- Covers a coil spring and two pivot pins in the front of a small gripper that works over an open mould. Nothing may fall out, and no screws are wanted.
- Datum: the recess floor, on the axis of the centre hole.
- Recess: 16.7 mm in diameter, 0.7 deep. The cover may not stand proud of it.
- Centre hole: 6 H7, through, in aluminium, with a 0.3 mm lead-in. The wall round it is only 0.5 mm thick.
- Spring: 7.5 to 9.3 mm in diameter, its top 0.1 below the floor.
- Pins: 2 mm in diameter, 6.7 mm from the axis, ends 0.8 below the floor.
- Fitted with a hand press; must come out again with a punch from behind.
- 1,500 a year, -20 to +80 °C.

With no screws, the centre hole has to hold the cover, so I give a flat disc a hub and press it in. Both are turned in one chucking from 7075-T6 bar, so that hub and seat run true, and the disc is anodised red.

The hub is 6.035 ±0.005, which gives 0.018 to 0.040 mm of interference. A 5 mm hole leaves its wall about as thin as the ring round it, so the two share the strain: 0.040 / 6 / 2 × 71,000 MPa is about 240 MPa at worst. That is why I take the strong alloy.

The hub reaches 1.5 mm below the floor and ends in a 20° taper that starts it straight. Its end ring is what the punch pushes on.

At 16.5 mm the disc covers the pins, whose outer edges lie at 7.7 mm radius, and it clears the recess by 0.1 all round, so only the hub locates it. It is 0.7 thick and sits flush.

The part in FreeCAD (millimetres):

```python
"""Disc. Cover of the spring and the pins. Its face is at z = 0, its hub points down."""

import FreeCAD as App
import Part
from FreeCAD import Vector
from math import radians, tan

CENTRE_HOLE_D = 6  # H7, the seat of the disc's hub
DISC_D = 16.5
DISC_T = 0.7
DISC_HOLE_D = 5
DISC_H = 2.2  # over the hub
DISC_CHAMFER = 0.25
HUB_D = CENTRE_HOLE_D + 0.035
HUB_LEAD, HUB_LEAD_ANGLE = 0.3, 20

disc = Part.makeCylinder(DISC_D / 2, DISC_T, Vector(0, 0, -DISC_T))
hub = Part.makeCylinder(HUB_D / 2, DISC_H - HUB_LEAD, Vector(0, 0, HUB_LEAD - DISC_H))
lead = Part.makeCone(
    HUB_D / 2 - HUB_LEAD * tan(radians(HUB_LEAD_ANGLE)), HUB_D / 2, HUB_LEAD, Vector(0, 0, -DISC_H)
)
hole = Part.makeCylinder(DISC_HOLE_D / 2, DISC_H + 2, Vector(0, 0, -DISC_H - 1))
disc = disc.multiFuse([hub, lead]).removeSplitter().cut(hole)
top_edges = [e for e in disc.Edges if abs(e.CenterOfMass.z) < 1e-4]
disc = disc.makeChamfer(DISC_CHAMFER, top_edges)

result = disc
Part.show(result)
```
